A floor robot charges when it rolls on to its dock, whose two live points touch a metal face under each side of its nose. This is one such face.
- Datum: floor level, z up, with x (forward) and y (to the left) from the face's centre; mm.
- The robot's plastic underside is at z 12, with an opening of 17.6 along x and 19.6 along y. Round the opening it is recessed to z 12.5, over 22 along x and 25 along y.
- The dock's point meets the face between z 11 and z 12.
- Inside, two bosses for 2.2 mm thread-forming screws end at z 19, at y ±13.5.
- It carries 1 A at 12 V, and a lead is soldered to it inside the robot.
- Wiped by the dock at each visit, near a damp mop.
- 120,000 a year.

Face, connection and mounting can be one strip of brass bent like a top hat. Brass conducts, takes solder and bends well. Nickel plating keeps the rubbed face from tarnishing near the mop.

The face is 17 x 19 mm, which leaves 0.3 mm to the opening on every side. Its two sides rise 7.4 mm to flanges on the bosses. With these at z 19 the face lies at z 11.6, 0.4 mm below the plastic, where the dock's point finds it first.

The front and rear edges are turned up 2 mm into the opening. The robot rolls on along x, so at each visit the dock's point must climb the front edge. Left flat, that edge would be square-cut and stand 0.9 mm below the recess, and the point could catch on it or be scraped. Bent up, it is rounded by 1 mm on the outside, as far as z 12.6, and its cut end lies at z 13.6, inside the opening. The corners are notched 1.5 mm each way, so that all four edges can bend. This leaves the turned-up edges 16 mm wide and the two sides 14 mm.

The sheet is 0.5 mm thick and the inner bend radius equals that, so the bends do not crack. The flanges taper toward their ends, and each has a 2.5 mm hole for its screw. They lie inside the robot, where the lead can be soldered. At this number a stamping tool pays.

CAD program (CadQuery, mm):

```python
"""Charging contact."""

import cadquery as cq

SMALL_CLEAR = 2.5
SIDES = (-1, 1)  # right, left
PAD_L = 17
PAD_W = 19
PAD_T = 0.5
PAD_SCREW = 13.5


def pair(x, y):
    return [(x, side * y) for side in SIDES]


PAD_DEPTH, PAD_BEND, PAD_FLANGE, PAD_LIP = 7.4, 0.5, 17, 2
PAD_TAPER = ((PAD_L / 2, PAD_W / 2 + 1), (3, PAD_FLANGE))


def make_charging_contact():
    """A top-hat strip: the pad lies on z = 0, and its flanges are screwed down inside."""
    w, t = PAD_W / 2, PAD_T
    notch = PAD_BEND + 2 * t  # the corners are cut away to just past the bends

    half = [(w, 0), (w, PAD_DEPTH), (PAD_FLANGE, PAD_DEPTH), (PAD_FLANGE, PAD_DEPTH + t), (w - t, PAD_DEPTH + t), (w - t, t)]
    section = [(-y, z) for y, z in reversed(half[:3])] + half + [(-y, z) for y, z in reversed(half[3:])]
    contact = cq.Workplane("YZ").polyline(section).close().extrude(PAD_L / 2 - notch, both=True)
    for y, z, r in ((w, 0, PAD_BEND + t), (w - t, t, PAD_BEND), (w, PAD_DEPTH, PAD_BEND), (w - t, PAD_DEPTH + t, PAD_BEND + t)):
        contact = (
            contact.edges("|X")
            .filter(lambda e: abs(abs(e.Center().y) - y) + abs(e.Center().z - z) < 0.01)
            .fillet(r)
        )

    # the flanges taper
    plan = [(end * x, end * side * y) for end in SIDES for side in SIDES for x, y in PAD_TAPER[::side]]
    contact = contact.intersect(cq.Workplane("XY").polyline(plan).close().extrude(10))

    # the front and rear edges turn up, so that the dock's point slides on
    end = PAD_L / 2
    half = [(end, 0), (end, PAD_LIP), (end - t, PAD_LIP), (end - t, t)]
    profile = [(-x, z) for x, z in reversed(half)] + half
    lips = cq.Workplane("XZ").polyline(profile).close().extrude(PAD_W / 2 - notch, both=True)
    for x, z, r in ((end, 0, PAD_BEND + t), (end - t, t, PAD_BEND)):
        lips = (
            lips.edges("|Y")
            .filter(lambda e: abs(abs(e.Center().x) - x) + abs(e.Center().z - z) < 0.01)
            .fillet(r)
        )

    screws = cq.Workplane("XY").pushPoints(pair(0, PAD_SCREW)).circle(SMALL_CLEAR / 2).extrude(10)
    return contact.union(lips).cut(screws)


result = make_charging_contact()
```
